A robot's hip and knee servos stand in the open tops of plastic thigh and shin shells. Design the mount between servo and shell.

Datum: the servo's output axis; "along" means parallel to it.
- Servo tail: two M2.5 threads in each of two faces 40 mm apart along the axis. They lie ±11 mm across it and 49.3 mm below it.
- Shell: a flat shelf 58.5 mm below the axis, with pilots for 2.9 mm tapping screws at ±11.6 mm along and ±25.1 across.
- Room in the shell: 48.8 mm along by 40.8 across in the middle, and 32.8 by 59.8 for whatever reaches the outer screws.
- The servo's end is 52.1 mm below the axis.
- Stall torque about the axis: 10.4 N m.
- Eight a year, in a dry room.

The servo's threads face sideways and the shell's face up, so the mount is a channel with two upright lugs and a flat wing at each end. One laser-cut and bent blank gives all of it.

At stall the wing screws carry 10.4 / 0.0502 = 207 N a pair. They pull 9.6 mm outside the end of the channel, on a wing 32.2 mm wide. In 1.9 mm sheet that bends the wing to about 103 MPa; 5052-H32 yields at 193. Sheet of 1.2 mm would reach about 257 and fail.

The wings are narrower than the flat between the bends by about 2 mm a side, so the bends do not run into them. The lugs rise 13.7 mm, which puts the M2.5 holes 9.2 mm above the shelf and leaves 4.5 mm between web and servo. Corners are rounded to 2 mm, and the frame is black anodised.

CAD program (CadQuery, mm):

```python
"""Leg base frame. z = 0 is the shell's shelf, 58.5 mm below the servo's output axis; x runs along that axis, y across it, z up toward it."""

import cadquery as cq

CLEAR = {2.5: 2.8, 2.9: 3.4}
SHEET, BEND_R = 1.9, 2
WIDTH, HALF, END = 40.2, 20, 11
FRAME_SLIP = 0.05
STAND = 9.2  # web to the lug screws
LUG_EDGE, LUG_ROUND, WING, WING_EDGE = 4.5, 2, 5, 4.5


def channel(inner, high, length, sheet=SHEET, bend=BEND_R):
    outer = inner + sheet
    hollow = (
        cq.Workplane("XY", origin=(0, 0, sheet))
        .box(2 * inner, length + 2, high, centered=(True, True, False))
        .edges("|Y and <Z")
        .fillet(bend)
    )
    return (
        cq.Workplane("XY")
        .box(2 * outer, length, high, centered=(True, True, False))
        .edges("|Y and <Z")
        .fillet(bend + sheet)
        .cut(hollow)
    )


def lug_channel():
    inner = HALF + FRAME_SLIP
    cheek_screws = (
        cq.Workplane("YZ")
        .pushPoints([(-END, STAND), (END, STAND)])
        .circle(CLEAR[2.5] / 2)
        .extrude(inner + SHEET + 0.5, both=True)
    )
    return (
        channel(inner, STAND + LUG_EDGE, 2 * (END + LUG_EDGE))
        .edges("|X and >Z")
        .fillet(LUG_ROUND)
        .cut(cheek_screws)
    )


def wings():
    """The flat plate under the channel, with a screw hole near each corner."""
    x, y = HALF - BEND_R - SHEET, WIDTH / 2 + WING + WING_EDGE
    return (
        cq.Workplane("XY")
        .box(2 * x, 2 * y, SHEET, centered=(True, True, False))
        .edges("|Z")
        .fillet(LUG_ROUND)
        .faces(">Z")
        .workplane(origin=(0, 0, SHEET))
        .rect(2 * (x - WING_EDGE), 2 * (y - WING_EDGE), forConstruction=True)
        .vertices()
        .hole(CLEAR[2.9])
    )


result = lug_channel().union(wings())
```
